When power fails, a robot's wrist joint is held by a 3 mm steel pin that drops parallel to the motor shaft, 17.5 mm from its axis, and has to catch something on that shaft within one degree of joint movement, behind a 100:1 gear. The part to be caught sits loose round the 15 mm shaft, squeezed between two friction rings of 15.2 mm bore and 19 mm outside that let it slip at 0.22 N m. It lies from 1 mm above a fixed plate; the raised pin's tip is 3.6 mm above that plate and the dropped one's 0.6 mm, and neighbours leave it 20 mm of radius. Expect 600 a year, running dry, with the pin striking at speed now and then, at up to 3950 rpm of the motor.

One degree at the joint is 100° at the motor, so a few coarse teeth are enough. Six leave wide gaps, into which the pin drops easily. At the pin's radius a tooth is 2.8 mm wide and the gap 15.5 mm. Even if the 3 mm pin lands on a tooth and rides over it first, it runs at most one pitch, which is 60° at the motor and 0.6° at the joint. That holds while the joint is slow. At 3950 rpm a pitch passes in 2.5 ms and the whole degree in 4.2 ms, and whether the pin falls fast enough for that is not known.

I laser cut it from 1.5 mm hardened spring steel strip, which is hard against the pin's blows without later heat treatment. It fills 1 to 2.5 mm above the plate: 1.1 mm under the raised pin, and fully crossed by the dropped one.

Once the wheel is caught, the friction rings limit the load to 220 / 17.5 = 12.6 N. At the tooth's root, 3.8 mm wide, that bends with 12.6 × 6.5 / 3.7 = 22 MPa. Roots are rounded to 2 mm against cracks.

A blow at speed is far harder, for the pin must also stop the wheel itself, and the friction rings don't soften that. The wheel has 0.64 kg mm², which at 3950 rpm (414 rad/s) carries 0.64 × 414² / 2 = 55 000 kg mm²/s², or 55 N mm. If the tooth alone had to spring, at about 10 000 N/mm, it would see √(2 × 55 × 10 000) = 1050 N and 1050 × 6.5 / 3.7 = 1840 MPa, which is above the strip's yield point. The pin and its mount give too, but by how much is not known. So before the series is cut, drop the pin into samples at 3950 rpm, look for bent or cracked teeth, and measure how far the wheel turns from power off to the catch, which may be 100° at most.

The teeth end at 19.5 mm radius. The 22 mm body covers the friction rings, and the 15.3 mm bore turns freely on the shaft.

The part in build123d (millimetres):

```python
"""Small star wheel. z = 0 is its underside, 1 mm above the fixed plate."""

from types import SimpleNamespace
from build123d import *

JOINT = dict(
    name=("Large", "Small"),
    barrel=(120, 77), nose=(117, 75), branch=(116, 75), blend=(6, 4),
    end=(-57, -42), top=(80.5, 61.5), rim=(44, 30), slope=(16, 13.5),
    saddle=(80, 50), saddle_top=(-30, -22), saddle_back=(12, 4),  # the shallow step round the nose
    seat=(65, 45.5), spigot=(111, 71), play=(0.1, 0.04), face=(-75.5, -57), plate=(6, 6), neck=(84, 51),
    link_m=(5, 3), link_l=(16, 12), link_n=(12, 10), link_pcd=(98, 61), link_start=(9, 11), link_tap=(12, 7), link_deep=(14.5, 8),
    link_head=((8, 3.5), (5.5, 2)), link_washer=((10, 1), (7, 0.5)),  # ISO 10644: across flats and height; outside and thickness
    keyhole=(10.5, 7.5), twist=(12, 14), well=(40, 25), wire_way=(22, 14), rib=(3, 2), mid_ring=(81, 51),
    cap_wall=(2.5, 2), cap_round=(8, 1.5), bead=(9, 6.5), room=(113, 72), trim=(5, 3.5), skirt=(2, 1.5), stretch=(2, 1.4),  # rubber sleeves are this much under size
    post_n=(4, 3), post_at=(45, 60), post_m=(4, 3), post_l=(45, 35), post_r=(50, 31), post_af=(7, 5.5),
    board=(106, 68), board_flat=(42, 26), board_eye=(20, 12), bundle=(4.8, 4), stand_at=(30, 35), stand_m=(3, 2.5), stand_l=(30, 20), stand_r=(47, 29), stand_af=(5.5, 5),
    hub=(38, 24), hub_boss=(24, 14), hub_pcd=(31, 19), hub_m=(3, 2),
    out_m=(4, 3), out_l=(12, 10), out_n=(12, 8), out_pcd=(60, 36),
    # strain wave gear with its crossed roller bearing
    gear=(25, 14), gear_flange=(110, 70), gear_thick=(8, 7), gear_seat=(-52, -37), gear_body=(90, 54), gear_back=(-33, -24),
    gear_out=(76, 45), gear_face=(-66, -49), gear_eye=(32, 22), gear_m=(4, 3), gear_l=(16, 12), gear_n=(12, 8), gear_pcd=(102, 64),
    cam=(62, 35), cam_m=(2.5, 2), cam_pcd=(25.5, 16),
    # motor, shafts and bearings
    stator=(85, 50), stack=(23, 14), stack_z=(-12, -6), winding=(5.5, 4), air=(63, 35), rotor=(51, 26), sleeve=(93, 56),
    front=((30, 42, 7), (20, 32, 7)), front_z=(-26, -18), rear=((25, 37, 7), (15, 24, 5)), seal=((30, 40, 5), (20, 30, 4)),
    shaft_bore=(20, 11), tube=(15, 8), way=(12, 6.5), tail=((15, 21, 4), (8, 12, 3.5)),
    deck=(19, 14), carrier=(110, 70), carrier_top=(28, 21), carrier_r=(50, 30.5), ring=(40, 22), ring_hub=((32, 21), (20, 14)), lead_r=(39, 23), lead_hole=(10, 6),
    pilot=(90, 70), pilot_z=(18.5, 14), pilot_top=(21.5, 18), ledge=(21.5, 14),  # the carrier's fine-bored pilot, and the face that it is screwed to
    washer=((32, 36.6, 0.4, 1.7), (20, 23.6, 0.3, 1.2)),  # wave springs: bore, outside, thickness, working height
    # brake
    collar=(30, 19), lining=(32, 19), flats=(23.4, 13.6), clutch=((25.3, 32, 1.2, 2), (15.3, 18.6, 0.6, 1)), shim=(35, 21),
    clip=((23.9, 1.2, 3, 4.4), (14.3, 1, 2.2, 3.6)), clip_edge=(1.7, 1.1),  # DIN 471: groove, thickness, back, lug
    pin=(5, 3), pin_out=(7, 6.5), stroke=(6, 3), guide=(3, 2), coil=((12, 20, 22), (11, 11, 15)), foot=((3, 14), (2, 10)), tooth=((6, 3.5), (4, 2.5)),
    rated=(87, 10), peak=(204, 34), speed=(223, 237),
)
LARGE, SMALL = (SimpleNamespace(**{key: pair[i] for key, pair in JOINT.items()}) for i in (0, 1))
STAR_T = 1.5
STAR_TEETH = 6
BRAKE_AT = 120
CUT = Mode.SUBTRACT
s = SMALL

root, tip, (wide, narrow) = s.lining / 2 + 1.5, s.ring / 2 + s.pin_out + 2, s.tooth
with BuildPart() as piece:
    with BuildSketch() as star:
        Circle(root)
        with PolarLocations(0, STAR_TEETH, BRAKE_AT + 180 / STAR_TEETH):
            Polygon((root - 1, -wide / 2), (tip, -narrow / 2), (tip, narrow / 2), (root - 1, wide / 2), align=None)
        fillet([v for v in star.vertices() if Vector(v).length < root + 1], 2)
        Circle(s.rear[0] / 2 + 0.15, mode=CUT)
    extrude(amount=STAR_T)

result = piece.part
```
